- Guides the foot of a telescopic rod's inner tube in the tube round it, keeps it from twisting and carries its brake.
- Datum: the inner tube's lower end, z up, y to the back.
- Inner tube: 8.6 mm outside, 6.9 mm bore; a bead inside its front, 3 mm wide, reaches y = −2.85. Holes of 2.4 mm on ±x at z = 3.5.
- Outer tube: 9.3 mm bore; its front bead, 3.05 mm in radius about y = −7.1, reaches y = −4.05.
- Out stop: a film ring, 8.74 mm inside and open at the front, at z = 0. In stop: a ring 7.8 to 9.1 mm across, at z = −6.
- Brake: two rubber pads, 2.6 × 2.6 × 1.5 mm, squeezed by 0.35 mm; about 24 N to slide.
- Side load: 25 N.
- A 1.5 mm cable passes the middle and is bonded there; the sleeve holds the upper end of its coil, which lies below.
- 60,000 a year.

PA6 slides on aluminium without grease and is springy enough to snap in. The sleeve is a split ring: a 6 mm spigot goes into the inner tube, and a 6 mm head, 9.18 mm across, runs in the outer one. The head overlaps the film ring by 0.22 mm, which stops the rod.

Two pips, 0.4 mm proud, snap into the tube's holes and place the sleeve for bonding. Slots in the head below them let the mould form their undersides without side cores.

A hollow in the head's front runs on the outer tube's bead and takes the twist. The pads lie in two pockets at ±40° from the back. These open upward, where the inner tube's end closes them, and are 4 mm long, so the squeezed rubber has room to spread.

The part in build123d (millimetres):

```python
"""Upper sleeve."""

import math
from build123d import *

ADD = Mode.ADD
CUT = Mode.SUBTRACT
DRAFT = 0.7  # on moulded walls
SHUT_OFF = 3  # on the sides of notches, beside which the mould's halves shut on each other
TUBE_D = (15.8, 13.4, 11, 8.6)
TUBE_WALL = 0.85
GROOVE_Y, GROOVE_DEPTH = 7.1, 0.6
SLEEVE_HEAD = 6
SLEEVE_SPIGOT = 6
SLEEVE_SLIT = 1.6
PIP_Z = 3.5
SLEEVE_WALL = (1.9, 1, 1.3)
BRAKE_W, BRAKE_T, BRAKE_SQUEEZE, BRAKE_ANGLES = 2.6, 1.5, 0.35, (-40, 40)  # 60 Shore A: a stage slides at 24 N and carries 5
BRAKE_POCKET_L = 4  # leaves the squeezed pad room to spread
HERE = Location()
FRONT = Plane.XZ.location  # sketches in x and z, raised toward -y


def rect(x0, x1, y0, y1, r=0):
    with BuildSketch() as s:
        with Locations(((x0 + x1) / 2, (y0 + y1) / 2)):
            RectangleRounded(abs(x1 - x0), abs(y1 - y0), r) if r else Rectangle(abs(x1 - x0), abs(y1 - y0))
    return s.sketch


def disc(d, x=0, y=0):
    with BuildSketch() as s:
        with Locations((x, y)):
            Circle(d / 2)
    return s.sketch


def outline(points):
    area = sum(a[0] * b[1] - a[1] * b[0] for a, b in zip(points, [*points[1:], points[0]]))
    with BuildSketch() as s:
        Polygon(*(points if area > 0 else points[::-1]), align=None)
    return s.sketch


def raised(sketch, z0, z1, draft=0, mode=ADD, at=HERE):
    """The sketch at z0, extruded to z1; with draft it narrows on the way."""
    for face in sketch.faces():
        solid = Solid.extrude(face, (0, 0, z1 - z0))
        if draft:
            walls = [f for f in solid.faces() if abs(f.normal_at().Z) < 0.5]
            solid = solid.draft(walls, Plane.XY, math.copysign(draft, z1 - z0))
        add(at * Pos(0, 0, z0) * solid, mode=mode)


def turned(profile, mode=ADD, at=HERE, arc=360):
    """A profile of (radius, z) revolved about z."""
    add(at * revolve(FRONT * outline(profile), Axis.Z, arc, mode=Mode.PRIVATE), mode=mode)


def notch(x0, x1, floor, mouth):
    """A notch's section, from x0 to x1 at its floor; its sides lean."""
    lean = abs(mouth - floor) * math.tan(math.radians(SHUT_OFF))
    return outline([(x0, floor), (x1, floor), (x1 + lean, mouth), (x0 - lean, mouth)])


def groove_radius(r):
    """The groove's arc where it meets a round face of radius r; the grooves of all tubes nest."""
    return GROOVE_Y - r + GROOVE_DEPTH


def bore_radius(k):
    return TUBE_D[k] / 2 - TUBE_WALL


def brake_seat(k):
    return bore_radius(k - 1) - BRAKE_T + BRAKE_SQUEEZE


def brake_pocket():
    return notch(-BRAKE_W / 2 - 0.05, BRAKE_W / 2 + 0.05, -BRAKE_POCKET_L, 0)


k = 3

spigot, pads = bore_radius(k) - 0.02, bore_radius(k - 1) - 0.06
bore, foot = spigot - SLEEVE_WALL[k - 1], -SLEEVE_HEAD
with BuildPart() as ring:
    turned([(bore + 0.4, foot), (pads - 0.3, foot), (pads - 0.06, foot + 0.3), (pads, 0), (spigot, 0), (spigot - 0.06, SLEEVE_SPIGOT),
            (bore + 0.25, SLEEVE_SPIGOT), (bore + 0.06, SLEEVE_SPIGOT - 0.3), (bore, 0), (bore + 0.06, foot + 0.4)])
    for s in (-1, 1):
        raised(rect(s * (spigot - 0.2), s * 9, -1.15, 1.15), foot, 0, 0.6, CUT)
        raised(outline([(s * (spigot - 0.3), PIP_Z - 0.95), (s * (spigot + 0.4), PIP_Z - 0.95), (s * (spigot + 0.4), PIP_Z - 0.4), (s * (spigot - 0.3), PIP_Z + 1.3)]), -0.7, 0.7, at=FRONT)
    raised(disc(2 * groove_radius(bore_radius(k - 1)) + 0.18, 0, -GROOVE_Y), foot, 0, 0.6, CUT)  # runs on the bead, against twist
    for end in (foot, SLEEVE_SPIGOT):
        raised(rect(-SLEEVE_SLIT / 2, SLEEVE_SLIT / 2, 0, 9), end, 0, DRAFT, CUT)
    for a in BRAKE_ANGLES:
        raised(brake_pocket(), -brake_seat(k), -9, mode=CUT, at=Rot(0, 0, a) * FRONT)
    raised(rect(-1.9, 1.9, -9, 0), SLEEVE_SPIGOT, 0, DRAFT, CUT)

result = ring.part
```
